- Cushions a small air piston when it meets the end of its cylinder at up to 500 mm/s, then stands under 55 N of thrust.
- Piston side: a flat face with a 4.2 mm neck, 1.5 mm long, behind a 5 mm knob. It has to go on over the knob and stay there.
- Cylinder side: a flat ring of metal, 6 mm inside and 9.3 mm outside. Air for the return stroke comes only through the 6 mm opening.
- The bore around it is 10 mm.
- Restarting: at the lowest pressure, 0.18 MPa, the piston must overcome about 6.5 N of drag.
- Dry air, -10 to 60 °C; 20,000 needed a year.

Restarting is the catch here. If the bumper sealed against the metal ring, air would press only on the 6 mm opening: 28 mm² × 0.18 MPa = 5 N, less than the drag. Two crossed vents in the striking face, 1 mm wide and 0.4 mm deep, let it reach all of the piston but the 27 mm² of rubber that still lies on the metal: 51.5 mm² × 0.18 MPa = 9.3 N, enough to overcome the drag. Once the bumper has lifted, the whole piston gives 14 N.

The material is urethane (TPU), which takes repeated blows and stretches enough to pass the knob: from 4.2 to 5 mm is 19 %. It then closes on the neck and needs no glue.

The ring is 8.8 mm across and 1.5 mm thick. That leaves 0.6 mm to the bore all round, room for the rubber to bulge and for the air to pass. About 27 mm² meets the metal, so 55 N presses with 2 MPa. It is moulded with the plain face on the parting line.

The part in CadQuery (millimetres):

```python
"""Bumper."""

import cadquery as cq

BORE = 10
BUMPER_D, BUMPER_T, VENT_W, VENT_DEPTH = 8.8, 1.5, 1, 0.4
NECK_D = 4.2


# vents let the air past the bumper at the stop
vent_plane = cq.Workplane("XY", origin=(0, 0, BUMPER_T))
vents = (
    vent_plane.rect(BORE, VENT_W)
    .extrude(-VENT_DEPTH)
    .union(cq.Workplane("XY", origin=(0, 0, BUMPER_T)).rect(VENT_W, BORE).extrude(-VENT_DEPTH))
)

bumper = (
    cq.Workplane("XY")
    .circle(BUMPER_D / 2)
    .circle(NECK_D / 2)
    .extrude(BUMPER_T)
    .cut(vents)
)

result = bumper
```
